- A generator is moved along slots in a 3 mm steel bridge to tighten its belt, then clamped. Each side of its foot has two M8 × 30 bolts, and this part receives both from below.
- Datum: the bridge's underside and the generator's centreline.
- The two bolts are 50 mm apart along the slots, 68 mm from the centreline.
- The slots are 9 mm wide. The generator slides 33 mm in all, and the part goes with it.
- The generator's foot is 20 mm thick.
- No spanner reaches under the bridge once it is mounted.
- Room: the belt stays within 45 mm of the centreline, the bridge's side wall is 107 mm from it, and 29 mm is free below.
- Engine vibration and damp.
- 600 a year.

Two loose nuts would turn and drop. One bar with two threads can't turn, because each bolt holds it against the other, so all the tightening is done from above.

I cut it by laser from 6 mm S235, then drill and tap two M8 holes 50 mm apart. The thickness gives nearly five turns of thread. The bolts pass 20 mm of foot and 3 mm of bridge, so 7 mm of their length is left: they fill the thread and stand out by 1 mm.

The bar is 22 mm wide and bears on 6.5 mm of sheet at each side of the 9 mm slot. At 72 mm long it has 11 mm beyond each hole's centre. It lies from 57 to 79 mm off the centreline, clear of both belt and side wall at every setting.

The corners are rounded by 4 mm. The bar is tumbled and zinc-plated, which keeps the threads free of thick coating.

CAD program (FreeCAD, mm):

```python
"""Nut bar."""

import FreeCAD as App
import Part
from FreeCAD import Vector

SIDES = (-1, 1)  # left, right
GENERATOR_HOLE_OFF = (25, 68)
NUT_BAR_T = 6

NUT_BAR_HOLES = [(s * GENERATOR_HOLE_OFF[0], 0) for s in SIDES]


def make_nut_bar():
    """Slides under the bridge with the generator, so that its bolts are tightened from above.
    x runs along the slots and z = 0 is the bridge's underside; the origin lies midway between the two holes, 68 mm off the generator's centreline"""
    length, width = 2 * GENERATOR_HOLE_OFF[0] + 22, 22
    bar = Part.makeBox(length, width, NUT_BAR_T, Vector(-length / 2, -width / 2, -NUT_BAR_T))
    corners = [e for e in bar.Edges if abs(e.CenterOfMass.z + NUT_BAR_T / 2) < 1e-6]
    bar = bar.makeFillet(4, corners)
    holes = [Part.makeCylinder(8 / 2, NUT_BAR_T + 2, Vector(x, y, -NUT_BAR_T - 1)) for x, y in NUT_BAR_HOLES]
    return bar.cut(holes)


result = make_nut_bar()
Part.show(result)
```
